The frame of an electric motor holds the wound stator, joins two end castings and passes the heat to still air. Lengths run from its front end; x is across, to the right as seen from the front, and y up from the shaft's axis.

- Casting faces: 84 mm apart. Spigots 5 mm long, 118.46 mm across in front and 120.36 mm behind; their fitted O-rings stand about 0.3 mm proud a side.
- Stator: 120.1 mm across, 72 mm long, slid in from the rear, front face at 5.3 mm. Needs 0.10 to 0.165 mm of interference. A 4.1 mm keyway at the bottom has its floor 56.8 mm from the axis.
- Four M6 screws at each end, at (33, 59.5) and quarter turns, reach 12.4 mm in.
- The rear casting has a 6.2 mm locating hole at (-33, 59.5), 3 mm deep.
- Outside: within 130 mm square, corners open for M8 screws at (±51.3, ±51.3).
- Loads: 28.7 N m, and 560 N sideways 21 mm behind the rear end.
- 20,000 a year.

A constant section with a long bore suits extrusion. 6063-T6 conducts heat well, and an extrusion needs no draft. The skin is 126 mm across, which leaves 3 mm over the stator. Bending at the front end is 560 N x 105 mm = 59 N m, under 2 MPa in that tube. The shrink fit pulls far harder: up to 0.165 / 120 x 69,000 MPa = 95 MPa round the tube, against a yield of about 170 MPa. A thicker wall would hardly lower that, so strength does not set the wall.

Eight bosses beside the corners reach 64.5 mm from the centre planes and leave the corners free. Four take M6 threads, 15 mm deep at both ends.

The bore steps from 118.2 mm to a 120 mm seat, and the 0.9 mm ledge stops the stack. The rear register is 120.1 mm, no wider than the stator, but the frame is heated to 150 °C when the stator goes in. That widens it by 120 x 0.000023 x 130 = 0.36 mm, so the rim passes register and seat. Both mouths flare at 20 degrees to 0.5 mm a side beyond the registers' final size and lead the O-rings in.

Both registers are left 0.3 mm small. The shrunk-in stator stretches the frame and swells them by about 0.1 mm; cut to size beforehand, they would let the spigots' play grow from 0.04 to about 0.14 mm. Once the stator is in, they are bored to 118.5 and 120.4 mm, true to the stator's bore. Even the tightest fit leaves 0.3 - 0.165 = 0.135 mm for that cut. It goes 5.5 mm deep behind, but only 5.2 mm in front, to stay clear of the stack; the ledge is then 0.75 mm.

A reamed 4 mm hole at the bottom, 12 mm from the rear end, takes a pin for the stator's keyway. A 6 mm dowel hole in a spare boss lets the rear casting fit one way only.

The model, in FreeCAD:

```python
"""Frame. Its front end lies at z = 0 and its rear end at z = -84."""

import math
import FreeCAD as App
import Part
from FreeCAD import Vector

LEAD_IN = 0.5
FRAME_L = 84
SKIN_R = 63
BOSS_IN, BOSS_OUT, CREST = 27, 38, 64.5        # a boss's two flanks and its crest, from the centre planes
SHOULDER_W, SHOULDER_H = 2, 61.5               # the step on its inner flank
BOSS_BLENDS = (1, 3)
GROOVE_W, GROOVE_DEEP, GROOVE_PITCH = 3.2, 1.2, 4.8
SCREW_AT = (33, 59.5)                          # one body screw; the others follow at quarter turns
PORT_D, BODY_TAP_DEEP = 5, 15
STATOR_D, FRONT_REGISTER, REAR_REGISTER = 120, 118.5, 120.4      # the step from the stator's seat to the front register stops the stack
REGISTER_STOCK = 0.3                           # left on both registers' diameters, and bored out once the stator is shrunk in
SPIGOT_L = 5
FRONT_REGISTER_DEEP, REAR_REGISTER_DEEP = SPIGOT_L + 0.3, SPIGOT_L + 0.5
MOUTH_L, MOUTH_ANGLE = 1.4, 20                 # each mouth is 0.5 wider than its fitted O-ring
STATOR_PIN, STATOR_PIN_AT = (4, 6), 12         # ISO 2338; it stands in from below, near the rear end, and clocks the stack
DOWEL = (6, 10)
DOWEL_DEEP = 7.5
DOWN = Vector(0, 0, -1)


def slope(length, degrees):
    return length * math.tan(math.radians(degrees))


def quarters(x, y):
    return [(x, y), (-y, x), (-x, -y), (y, -x)]


BODY_SCREWS = quarters(*SCREW_AT)
DOWEL_AT = (-SCREW_AT[0], SCREW_AT[1])


def blend(start, end, centre, radius):
    """The short arc from start to end about centre."""
    middle = centre + ((start - centre) + (end - centre)).normalize() * radius
    return Part.Arc(start, middle, end).toShape()


def rounded_polyline(points, radius):
    """The edges of an open polyline whose square corners are rounded."""
    edges = []
    start = points[0]
    for before, corner, after in zip(points, points[1:], points[2:]):
        back = (before - corner).normalize()
        ahead = (after - corner).normalize()
        arc_start, arc_end = corner + back * radius, corner + ahead * radius
        edges.append(Part.LineSegment(start, arc_start).toShape())
        edges.append(blend(arc_start, arc_end, corner + (back + ahead) * radius, radius))
        start = arc_end
    edges.append(Part.LineSegment(start, points[-1]).toShape())
    return edges


def body_outline():
    """The outline that the frame and both end castings share: the skin and its eight stepped bosses, blended into it."""
    flank, (small, large) = BOSS_IN - SHOULDER_W, BOSS_BLENDS
    near, far = (Vector(x, math.sqrt((SKIN_R + radius) ** 2 - x ** 2), 0)
                 for x, radius in ((flank - small, small), (BOSS_OUT + large, large)))
    foot, toe = near * (SKIN_R / (SKIN_R + small)), far * (SKIN_R / (SKIN_R + large))
    corners = [Vector(x, y, 0) for x, y in (
        (BOSS_OUT, far.y), (BOSS_OUT, CREST), (BOSS_IN, CREST),
        (BOSS_IN, SHOULDER_H), (flank, SHOULDER_H), (flank, near.y))]
    boss = [blend(toe, corners[0], far, large),
            *rounded_polyline(corners, 0.7),
            blend(corners[-1], foot, near, small)]

    # One quarter, in order: a boss, the skin, the mirrored boss, and the skin up to the next quarter
    diagonal = SKIN_R / math.sqrt(2)
    quarter = [*boss,
               Part.Arc(foot, Vector(0, SKIN_R, 0), Vector(-foot.x, foot.y, 0)).toShape(),
               *[edge.mirror(Vector(0, 0, 0), Vector(1, 0, 0)) for edge in reversed(boss)],
               Part.Arc(Vector(-toe.x, toe.y, 0), Vector(-diagonal, diagonal, 0), Vector(-toe.y, toe.x, 0)).toShape()]
    edges = [edge.rotated(Vector(0, 0, 0), Vector(0, 0, 1), angle)
             for angle in (0, 90, 180, 270) for edge in quarter]
    return Part.Face(Part.Wire(edges))


def crest_grooves():
    """Two round grooves in each crest."""
    middle = (BOSS_IN + BOSS_OUT) / 2
    radius = (GROOVE_W ** 2 / 4 + GROOVE_DEEP ** 2) / (2 * GROOVE_DEEP)
    return [Part.makeCylinder(radius, FRAME_L, Vector(x, y, 0), DOWN)
            for side in (1, -1) for way in (1, -1)
            for x, y in quarters(side * (middle + way * GROOVE_PITCH / 2), CREST - GROOVE_DEEP + radius)]


PORTS = BODY_SCREWS + quarters(*DOWEL_AT)
REAM_STOCK = 0.2
STATOR_PIN_FACE = Vector(0, -SKIN_R, STATOR_PIN_AT - FRAME_L)


def frame_bore():
    """(r, z) from the front end to the rear: a register for each casting, with stock, and between them the stator's stop and seat."""
    front, seat, rear = (FRONT_REGISTER - REGISTER_STOCK) / 2, STATOR_D / 2, (REAR_REGISTER - REGISTER_STOCK) / 2
    # The mouths have their final width, and run on through the stock
    mouth = MOUTH_L + slope(REGISTER_STOCK / 2, 90 - MOUTH_ANGLE)
    flare = slope(mouth, MOUTH_ANGLE)
    return [(front + flare, 0), (front, -mouth), (front, -FRONT_REGISTER_DEEP), (seat, -FRONT_REGISTER_DEEP),
            (seat, REAR_REGISTER_DEEP - FRAME_L), (rear, SPIGOT_L - FRAME_L), (rear, mouth - FRAME_L), (rear + flare, -FRAME_L)]


frame = body_outline().extrude(DOWN * FRAME_L)
frame = frame.cut(crest_grooves())

bore = [Vector(r, 0, z) for r, z in [(0, 0), *frame_bore(), (0, -FRAME_L), (0, 0)]]
frame = frame.cut(Part.Face(Part.makePolygon(bore)).revolve(Vector(0, 0, 0), Vector(0, 0, 1), 360))

frame = frame.cut([Part.makeCylinder(PORT_D / 2, FRAME_L, Vector(x, y, 0), DOWN) for x, y in PORTS])
frame = frame.cut([Part.makeCylinder(3, BODY_TAP_DEEP, Vector(x, y, z), DOWN)
                   for z in (0, BODY_TAP_DEEP - FRAME_L) for x, y in BODY_SCREWS])

# Reamed holes; the dowel stops on the step that the reamer leaves
dowel_base = Vector(*DOWEL_AT, -FRAME_L)
frame = frame.cut(Part.makeCylinder(DOWEL[0] / 2, DOWEL_DEEP - LEAD_IN, dowel_base))
frame = frame.cut(Part.makeCylinder((DOWEL[0] - REAM_STOCK) / 2, DOWEL_DEEP, dowel_base))
frame = frame.cut(Part.makeCylinder(STATOR_PIN[0] / 2, STATOR_PIN[1], STATOR_PIN_FACE, Vector(0, 1, 0)))

result = frame
Part.show(result)
```
